A motor breaker's overload heater ends at the motor terminal. This part joins the two and carries the heater with its calibrated strip. Datum: the terminal screw's axis and the face on which the wires lie; "inward" is toward the breaker's middle.

- M4 screw, 2 to 2.5 Nm; two wires of up to 6 mm², which may be pulled.
- Housing keys on both sides, 7.6 mm apart, lie from 2.5 mm outward, and from 3.4 to 6.5 mm inward.
- The rim of the housing's nut pocket bears the terminal from below. A rib of the cover stands 0.05 mm above the face, about 5 mm inward.
- A housing slot, 1.11 mm wide and 3 mm deep, runs from 8 to 24 mm inward. It is centred 1.6 mm left of the axis, with its mouth 7 mm below the face.
- The heater's foot is joined 18.5 to 24 mm inward, on a plane 1 mm left of the axis, 2.5 to 6.5 mm below the face. From 2.5 mm below the face upward its live folds begin, 14 mm inward; only the foot may touch.
- Wiring must not shift the heater.
- 20 A continuous; 900,000 a year.

A fitter pulls and twists wires at one end, while a calibrated strip hangs on the other. I therefore anchor the two ends separately. The part is copper ETP, 1.2 mm thick, from a progressive die, and silver plated for the terminal.

The terminal plate has a notch at each of its four corners. The housing's keys sit in them and take the screw's torque and the wires' pull.

The other end is an upright blade, 16 mm long, pressed 3 mm deep into the housing slot with 0.09 mm of interference. It holds the heater's foot on its flat side, and movement at the terminal stops at the keys, or, up and down, at the cover's rib and the pocket's rim.

Beside the heater the blade's top is cut down to 0.5 mm below the first fold. At full height it would touch the fold and bypass part of the heater. The connecting shelf stays about 1 mm clear of the folds. Its narrowest place is 3.6 mm wide, which gives 20 / 4.32 = 4.6 A/mm², but over only 1.5 mm of length.

CAD program (FreeCAD, mm):

```python
"""Load strap. Its blade is pressed into the housing, so that wiring can't move the heater and the bimetal that it carries.

The origin is the middle of the pole, at the breaker's back. The screw's axis is at X = 0, Y = -38.5, and the wires lie on Z = 38.5; inward is +Y, left is -X.
"""

import math

import FreeCAD as App
import Part
from FreeCAD import Vector

WALL = 1.5
DECK = 27
BAR_T = 1.2
EAR_HALF = 4.75
BEND_R = 1.2
SCREW_Y = 38.5
STRAP_Z = 38.5
STRAP_END = 42.3
KEY_X = 3.8
OUTER_KEY = (41, 43.6)
INNER_KEY = (32, 35.1)
COIL_WIRE = 1.8
COIL_R = 4
LEAD_X = COIL_R - COIL_WIRE / 2
BIMETAL_T = 1.5
SLEEVE_T = 0.3
HEATER_T = 1
HEATER_Z = 36
BIMETAL_X = LEAD_X - HEATER_T - SLEEVE_T - BIMETAL_T / 2
ANCHOR_X = 2 * BIMETAL_X - LEAD_X - BAR_T / 2
ANCHOR_Y = (-30.5, -14.5)


def block(x0, x1, y0, y1, z0, z1):
    """A rectangular pad or pocket."""
    corner = Vector(min(x0, x1), min(y0, y1), min(z0, z1))
    return Part.makeBox(abs(x1 - x0), abs(y1 - y0), abs(z1 - z0), corner)


def strip(x0, x1, z0, z1, t, y0, y1):
    """Sheet metal bent along a centre line, which runs from (x1, z1) by (x0, z1) down to (x0, z0)."""
    inner, outer = BEND_R, BEND_R + t
    cx, cz = x0 + t / 2 + inner, z1 - t / 2 - inner

    def bend(r):
        d = r * math.sqrt(0.5)
        return Part.Arc(Vector(cx - r, y0, cz), Vector(cx - d, y0, cz + d), Vector(cx, y0, cz + r)).toShape()

    def line(xa, za, xb, zb):
        return Part.LineSegment(Vector(xa, y0, za), Vector(xb, y0, zb)).toShape()

    profile = Part.Wire([
        line(cx - outer, z0, cx - outer, cz),
        bend(outer),
        line(cx, cz + outer, x1, cz + outer),
        line(x1, cz + outer, x1, cz + inner),
        line(x1, cz + inner, cx, cz + inner),
        bend(inner),
        line(cx - inner, cz, cx - inner, z0),
        line(cx - inner, z0, cx - outer, z0),
    ])
    return Part.Face(profile).extrude(Vector(0, y1 - y0, 0))


def terminal(end, *keys):
    """The screw's hole, and notches for the housing's keys."""
    cuts = [Part.makeCylinder(4.3 / 2, BAR_T, Vector(0, end * SCREW_Y, STRAP_Z - BAR_T))]
    for y0, y1 in keys:
        for side in (-1, 1):
            cuts.append(block(side * KEY_X, side * EAR_HALF, end * y0, end * y1, STRAP_Z - BAR_T, STRAP_Z))
    return cuts


(y0, y1), z = ANCHOR_Y, STRAP_Z - BAR_T / 2
strap = strip(ANCHOR_X, KEY_X, DECK + WALL, z, BAR_T, y0, y1)
strap = strap.cut(block(-EAR_HALF, EAR_HALF, y0 + 5, y1, HEATER_Z - 0.5, STRAP_Z))
strap = strap.multiFuse([
    block(ANCHOR_X + BAR_T / 2 + BEND_R, KEY_X, -SCREW_Y, y0 + 5, STRAP_Z - BAR_T, STRAP_Z),
    block(-EAR_HALF, EAR_HALF, -STRAP_END, -INNER_KEY[0], STRAP_Z - BAR_T, STRAP_Z),
]).removeSplitter()
strap = strap.cut(terminal(-1, OUTER_KEY, INNER_KEY))

result = strap.removeSplitter()
Part.show(result)
```
